A quadcopter's body is two 1.5 mm deck plates with 25 mm between them. Each of its two landing legs has a socket screwed up against the lower plate. We need the piece between the plates that receives those screws and ties the leg into both plates; two pieces serve each leg.

Datum: the leg's axis at the lower plate. The socket's M3 screws come up 7.5 mm inboard and 7.5 mm outboard, on two lines 14.5 mm fore and aft. Each piece serves one line. The screws reach 7.5 mm above the lower plate. The upper plate has one M3 hole on each line, 12.5 mm outboard, whose screw reaches 6.5 mm down. Stay within 20 mm outboard, where a side wall runs.

A hard landing puts 5 N m on each piece, in the plane of its screws, and up to 440 N of pull or 520 N of push. Outdoor use. 600 a year.

Three screws in one line and a moment in the same plane call for a flat bar set along that line, not for separate round standoffs. I saw it from 6061 aluminium, 27 x 6 mm and 25 mm high, then drill and tap it in a jig.

The 27 mm covers the 20 mm between the outermost screws, with 4 mm beyond the inner one and 3 mm beyond the outer. The 6 mm leaves 1.5 mm beside each M3 thread.

The inner screw is the busy one. Taken about the outer screw of the socket, the moment pulls it with 5,000 / 15 = 330 N, and half the 440 N of pull adds 220 N. Threads 9 mm deep, three diameters, carry that easily in aluminium and take both screw lengths without bottoming. The top and bottom holes are blind, and drilled 10 mm deep. The part is tumbled and anodised for outdoor use.

CAD program (CadQuery, mm):

```python
"""Leg pillar. X runs outboard from the bar's middle, which is 2 mm outboard of the leg's axis; Z = 0 is the lower plate's top face."""

import cadquery as cq

M3 = 3
PLATE_GAP = 25
PILLAR_SIZE, PILLAR_OFF, PILLAR_TOP_X, PILLAR_THREAD = (27, 6), 2, 12.5, 9  # takes a leg's moment into both plates; from the leg's axis
LEG_SCREWS = [(x, y) for x in (-7.5, 7.5) for y in (-14.5, 14.5)]  # from below, so that a leg comes off by itself

PILLAR_HOLES = [(x - PILLAR_OFF, 0) for x, _ in LEG_SCREWS[::2]]
TOP_HOLE = (PILLAR_TOP_X - PILLAR_OFF, 0)

pillar = (
    cq.Workplane("XY")
    .box(*PILLAR_SIZE, PLATE_GAP, centered=(True, True, False))
    .pushPoints(PILLAR_HOLES)
    .circle(M3 / 2)
    .cutBlind(PILLAR_THREAD)
    .pushPoints(PILLAR_HOLES)
    .circle((M3 - 0.5) / 2)
    .cutBlind(PILLAR_THREAD + 1)
    .copyWorkplane(cq.Workplane("XY", origin=(0, 0, PLATE_GAP)))
    .pushPoints([TOP_HOLE])
    .circle(M3 / 2)
    .cutBlind(-PILLAR_THREAD)
    .pushPoints([TOP_HOLE])
    .circle((M3 - 0.5) / 2)
    .cutBlind(-(PILLAR_THREAD + 1))
)

result = pillar
```
